Ground piston rods lie bare between the open jaws of an air gripper. Cover them. Datum: the centre of the deck the jaws run on.

- A fixed block in the middle, 14 mm long, 26.2 mm wide and 24 mm high, has an M3 thread in its top.
- The jaws pass under the cover. They are 25.6 mm wide and 23.5 mm high. Open, their inner ends stand 47 mm from centre.
- Shut, each jaw starts to widen 46.5 mm from centre, on a 6.5 mm radius, and a lug rises from it at 49.5 mm.
- Finger holders sweep across 28 mm up.
- Two 8 mm round air fittings leave one side of the block, 5.5 and 15.5 mm up.

It carries no load but does get knocked by hands and goods. 200 a year, used indoors.

A bent channel of 0.8 mm stainless 304 is thin enough to pass under the holders and tough enough for knocks. Laser cutting and two bends need no tool of their own at 200 a year.

The length is boxed in: it must pass 47 mm from centre to lap the open jaws, and end before the lugs at 49.5 mm. At 96 mm overall it reaches 48 mm each way.

Inside it is 26.5 mm wide, which leaves 0.45 mm each side of the jaws, and just under 0.3 mm at its ends, where the shut jaws begin to widen. The bends come closer: their 1 mm inside radius clears the jaws' square top edges by 0.26 mm, and by only 0.12 mm at the ends. A radius of 1.3 mm would touch, so the bends may have 1 mm at most. The legs are 23.5 mm deep and end 0.5 mm above the deck. A notch 10.5 mm wide, open at the bottom, lets the cover drop over fittings that are already in place.

One M3 screw holds it. The block alone would let the ends swing by about 1 mm, so the cover is centred over the shut jaws before the screw is tightened. Only friction keeps it there: at about 1.5 kN of preload and a friction of 0.15, the sheet's two faces hold about 1 N m, or 20 N at an end. A harder sideways knock turns the cover onto a jaw, where it rubs until it is centred again.

So as drawn the cover is not held well enough for knocks. It needs two M4 screws instead of the M3: one in the middle and one 8 mm from it, on the side away from the fittings, with M4 threads in the block to match. At about 3 kN of preload each, the sheet's two faces hold 900 N at each screw, which makes about 7 N m, or 150 N at an end. The screws' 2.2 mm heads still pass 1 mm under the finger holders.

CAD program (FreeCAD, mm):

```python
"""Cover. Its origin is the centre of the block's top, 24 mm above the deck; Z is up."""

import FreeCAD as App
import Part
from FreeCAD import Vector

CLEAR = {2.5: 2.9, 3: 3.4, 4: 4.5, 5: 5.5}
HOUSING_W = 28
BLOCK_H = 24
PORT_ZS = (5.5, 15.5)
COVER_L, COVER_T, COVER_R, COVER_INSIDE, COVER_LEG = 96, 0.8, 1, 26.5, 23.5
COVER_NOTCH_W = 10.5


def rounded_block(width, top, radius):
    """Block from the legs' ends up to top, its two long top edges rounded."""
    block = Part.makeBox(COVER_L, width, COVER_LEG + top, Vector(-COVER_L / 2, -width / 2, -COVER_LEG))
    edges = [e for e in block.Edges
             if abs(e.CenterOfMass.z - top) < 0.01 and abs(e.Length - COVER_L) < 0.01]
    return block.makeFillet(radius, edges)


outer = rounded_block(COVER_INSIDE + 2 * COVER_T, COVER_T, COVER_R + COVER_T)
inner = rounded_block(COVER_INSIDE, 0, COVER_R)
cover = outer.cut(inner)
cover = cover.cut(Part.makeCylinder(CLEAR[3] / 2, 4 * COVER_T, Vector(0, 0, -2 * COVER_T)))

# Notch round the air fittings
r = COVER_NOTCH_W / 2
z = PORT_ZS[1] - BLOCK_H
arc = Part.Arc(Vector(-r, 0, z), Vector(0, 0, z + r), Vector(r, 0, z)).toShape()
sides = Part.makePolygon([
    Vector(r, 0, z),
    Vector(r, 0, -COVER_LEG - 1),
    Vector(-r, 0, -COVER_LEG - 1),
    Vector(-r, 0, z),
])
notch = Part.Face(Part.Wire([arc] + sides.Edges)).extrude(Vector(0, HOUSING_W, 0))
cover = cover.cut(notch)

result = cover.removeSplitter()
Part.show(result)
```
